Needed: the first reduction wheel of a robot's gearbox, driven by the motor's pinion.

- Datum: the wheel's shaft, with z = 0 on its 21 mm shoulder.
- Shaft seat: 17.03 mm, from z = 0 to 22, where a roller bearing begins. It holds a key 5 wide, 5 high and 14 long from z = 2, sunk 3 mm deep.
- Motor pinion: module 1.25, 17 teeth, z = 2 to 20, with its axis 58.125 mm away.
- A neighbouring pinion, 47.5 mm across, turns 76.5 mm away, beside the wheel's whole length.
- The motor's peak is 14.4 N m, in both directions, with frequent reversals.
- Backlash of about 0.02 mm in the mesh.
- Runs in an oil bath at up to about 920 rpm.
- 100 a year.

The centre distance fixes 76 teeth, which multiplies the motor's peak to 14.4 x 76 / 17 = 64 N m. The tip diameter is 97.5 mm, and that leaves 4 mm to the neighbouring pinion.

The teeth carry 64 / 0.0475 = 1.35 kN. They are 14 mm wide and lie inside the pinion's 18 mm, so a small shift along the shaft costs no contact. I use 16MnCr5, hobbed and case-hardened, with the bore ground afterwards to 17 mm. The flanks are ground too, as hardening can distort them by more than the backlash allows.

A 32 mm hub, 4 mm long, stands against the shoulder and brings the bore to 18 mm. The 0.03 mm press fit gives roughly 170 MPa there. With friction of 0.15 that holds about 200 N m before the keyway's loss, so reversals don't work the key loose. The keyway is broached right through and clears the key's top by 0.3 mm.

The part in CadQuery (millimetres):

```python
"""Fast wheel. The brief's z = 0, on the shaft's shoulder, lies at z = 79 here."""

import math
import cadquery as cq

LEAD_IN = 0.5  # chamfer on bores, spigots and shaft ends


def polar(radius, angle):
    return radius * math.cos(math.radians(angle)), radius * math.sin(math.radians(angle))


PRESSURE_ANGLE = 20
BACKLASH = 0.01


def tip_diameter(module, teeth):
    return module * (teeth + 2)


def flank(module, teeth, over=0.0, backlash=BACKLASH):
    """Root, then five points up an involute flank: (radius, half the tooth's angle)."""
    alpha, pitch = math.radians(PRESSURE_ANGLE), module * teeth / 2
    base, root, tip = pitch * math.cos(alpha), pitch - module * 1.25, pitch + module * (1 + over)

    def involute(a):
        return math.tan(a) - a

    def half(r):
        return math.degrees((module * math.pi / 2 - backlash) / (2 * pitch) + involute(alpha) - involute(math.acos(min(base / r, 1))))

    return [(r, half(r)) for r in (root + (tip - root) * k / 5 for k in range(6))]


def tooth_gaps(module, teeth, start, end):
    """The gaps between the teeth; a tooth stands on +X."""
    points, step = flank(module, teeth, 0.05), 360 / teeth
    near, far = [polar(r, a) for r, a in points], [polar(r, step - a) for r, a in points]
    gap = (
        cq.Workplane("XY", origin=(0, 0, start))
        .moveTo(*near[0])
        .spline(near[1:], includeCurrent=True)
        .threePointArc(polar(points[-1][0] + 0.1, step / 2), far[-1])
        .spline(far[-2::-1], includeCurrent=True)
        .close()
        .extrude(end - start)
        .val()
    )
    return cq.Workplane("XY").polarArray(0, 0, 360, teeth).eachpoint(lambda loc: gap.moved(loc))


KEYSEAT, KEY_HEIGHT = 3, 5


def keyway_top(shaft):
    return shaft / 2 - KEYSEAT + KEY_HEIGHT + 0.3


START = 79
HUB_DIAMETER = 32
GEAR_MODULE, GEAR_TEETH = 1.25, 76
GEAR_START, GEAR_END = 83, 97
SHAFT, KEY_WIDTH = 17, 5

hub = (
    cq.Workplane("XY", origin=(0, 0, START))
    .circle(HUB_DIAMETER / 2)
    .extrude(GEAR_START - START)
    .edges("<Z")
    .chamfer(LEAD_IN)
)
rim = (
    cq.Workplane("XY", origin=(0, 0, GEAR_START))
    .circle(tip_diameter(GEAR_MODULE, GEAR_TEETH) / 2)
    .extrude(GEAR_END - GEAR_START)
    .edges("%CIRCLE")
    .chamfer(LEAD_IN)
)
piece = (
    rim.union(hub)
    .faces(">Z")
    .workplane(origin=(0, 0, GEAR_END))
    .hole(SHAFT)
    .edges(cq.selectors.RadiusNthSelector(0))
    .chamfer(LEAD_IN)
)
piece = piece.cut(tooth_gaps(GEAR_MODULE, GEAR_TEETH, GEAR_START, GEAR_END))

# Broaches the keyway, on +X, through the part in hand.
keyway = cq.Workplane("XY", origin=(0, 0, START)).box(
    keyway_top(SHAFT), KEY_WIDTH, GEAR_END - START, centered=(False, True, False)
)

result = piece.cut(keyway)
```
